- Top flange of a truck's left front frame rail. It stiffens the rail and carries transmission, engine and cooler on their mounts.
- Datum: the rail's rear top corner, forward, and its outer face, inward. The rail is 60 thick.
- Its top edge runs level to 2,410, falls 750 by 2,910, and runs level to 5,140. The upper corner is rounded 100, the lower 60.
- Transmission mounts, 120 across: 80 in, at 930 and 1,680.
- Engine mounts, 120 across: 60 in, at 3,070 and 4,090.
- Cooler mounts, 100 across: 60 in, at 4,630 and 4,890.
- Bolts M20 (transmission, engine) and studs M16 (cooler) reach 18 below the mounts' seats.
- Up to 16 kN a mount, up or down.
- 60 a year; oil, water and vibration.

The mounts sit partly inboard of a 60 mm rail, so the flange has to be a shelf as well as a stiffener. I make it 145 wide, from 5 outside the rail to 80 inside. Its inner edge then lies just under the rim of the transmission mounts: 80 + 60 = 140 from the datum face.

The thickness of 20 takes the 18 of thread with 2 to spare, so no nuts are needed where the rail is in the way. The four engine and cooler holes stand right over the rail's inner edge, so the weld along that edge stops 15 short of each, or it would run into the threads. Strength follows: 16 kN acting 20 inside the rail makes 0.32 kNm, which is 40 MPa on a strip 120 wide.

One strip of S355 is laser cut, bent twice by 56° and tapped. Three pieces would need two more welds across the flange. The inside radius of 80 is four thicknesses. It leaves a few millimetres to the rail's rounded corners, which the weld fills.

The part in FreeCAD (millimetres):

```python
"""Left front flange, in the truck's place: x runs right from the centre line, y forward from the rear axle, z up from the floor.
The rail's rear top corner, on its outer face, is at (-495, 4440, 1900); inward is +x."""

import math
import FreeCAD as App
import Part
from FreeCAD import Vector

ENGINE_Y = 7180
TRANSMISSION_Y = 5120
MOUNT_T = 40
FLANGE_PLATE_T = 20
FRONT_BULKHEAD_Y = 4440
FRAME_FLANGE = (355, 500)
FRAME_TOP = 1900
BAY_RAIL_TOP = 1150
FRAME_STEP = (6850, 7350)
FACE_Y = 9600
SILL_T = 20


def outline(runs):
    """A closed face through runs of one point (a sharp corner) or three (an arc)."""
    edges = []
    for run, following in zip(runs, runs[1:] + runs[:1]):
        if len(run) == 3:
            edges.append(Part.Arc(*run).toShape())
        edges.append(Part.LineSegment(run[-1], following[0]).toShape())
    return Part.Face(Part.Wire(edges))


def grid(us, vs):
    return [(u, v) for u in us for v in vs]


def drill(shape, places, d, depth=70):
    return shape.cut([Part.makeCylinder(d / 2, depth, place, Vector(0, 0, -1)) for place in places])


def fold(t, r, path, span):
    """Bent plate, t thick, on the left of a path of corners (y, z); r is the inside radius of its bends.
    It reaches over span along x."""
    points = [Vector(span[0], y, z) for y, z in path]
    lefts = [Vector(1, 0, 0).cross((b - a).normalize()) for a, b in zip(points, points[1:])]
    near, far = [[points[0]]], [[points[0] + lefts[0] * t]]
    for corner, a, b in zip(points[1:-1], lefts, lefts[1:]):
        turn = math.copysign(1, a.cross(b).x)
        radius = r + t if turn > 0 else r
        middle = (a + b).normalize()
        centre = corner + middle * (turn * radius / math.cos(a.getAngle(b) / 2))
        near.append([centre - n * (turn * radius) for n in (a, middle, b)])
        far.append([centre - n * (turn * radius - t) for n in (a, middle, b)])
    near.append([points[-1]])
    far.append([points[-1] + lefts[-1] * t])
    profile = outline(near + [run[::-1] for run in reversed(far)])
    return profile.extrude(Vector(span[1] - span[0], 0, 0))


def spots(place, points, z=0):
    return [place + Vector(u, v, z) for u, v in points]


FOOT_X = 435  # feet of engine and coolers
TRANSMISSION_FEET, ENGINE_FEET, COOLER_FEET = (grid((-x, x), ys) for x, ys in ((FOOT_X - 20, (250, 1000)), (FOOT_X, (330, 1350)), (FOOT_X, (-130, 130))))
COOLER = Vector(0, 9200, BAY_RAIL_TOP + FLANGE_PLATE_T + MOUNT_T)
MOUNTS = spots(COOLER, COOLER_FEET, -MOUNT_T)
ISOLATORS = [*spots(Vector(0, TRANSMISSION_Y, FRAME_TOP + FLANGE_PLATE_T), TRANSMISSION_FEET), *spots(Vector(0, ENGINE_Y, BAY_RAIL_TOP + FLANGE_PLATE_T), ENGINE_FEET)]
FRAME_END = FACE_Y - SILL_T
FRAME_LINE = [(FRONT_BULKHEAD_Y, FRAME_TOP), (FRAME_STEP[0], FRAME_TOP), (FRAME_STEP[1], BAY_RAIL_TOP), (FRAME_END, BAY_RAIL_TOP)]


def front_flange(s):
    flange = fold(FLANGE_PLATE_T, 80, FRAME_LINE, sorted(s * x for x in FRAME_FLANGE))
    flange = drill(flange, [place for place in MOUNTS if s * place.x > 0], 16, 30)
    return drill(flange, [place for place in ISOLATORS if s * place.x > 0], 20, 30)


result = front_flange(-1)
Part.show(result)
```
